- Link beside a robotic finger: it ties the middle bone to the palm, so that the finger curls as its knuckle turns.
- Two parallel pivots, 30.5 mm apart.
- At each pivot it swings on a fixed brass bush of 2.95 mm running diameter, between a 4.5 mm flange and a washer that stand 1.1 mm apart.
- A knock of 10 N on the open fingertip, 103 mm above the knuckle, pulls on the link, whose line passes 23 mm from the knuckle.
- Dry and indoors, greased at assembly.
- Forty a year.

The knock sets the load: 10 N x 103 mm / 23 mm = 45 N along the link. That is little, so the link can be a flat strip, thin enough to turn between the bush's flange and washer.

I cut it by laser from stainless steel 304, 1 mm thick, which leaves 0.1 mm of side play. It is 6 mm wide with round ends. The eyes are reamed to 3 mm, because a laser-cut edge is too rough to run on a bush. Each eye leaves 3 mm² of steel beside the hole, so the knock causes 15 MPa.

A straight strip is enough here, since nothing stands between the pivots.

The part in CadQuery (millimetres):

```python
"""Coupler."""

import cadquery as cq

STRIP = 1  # couplers
STRIP_W = 6
BUSH_D = 3

length = 30.5

result = (
    cq.Workplane("XY")
    .pushPoints([(0, length / 2)])
    .slot2D(length + STRIP_W, STRIP_W, 90)
    .pushPoints([(0, 0), (0, length)])
    .circle(BUSH_D / 2)
    .extrude(STRIP)
)
```
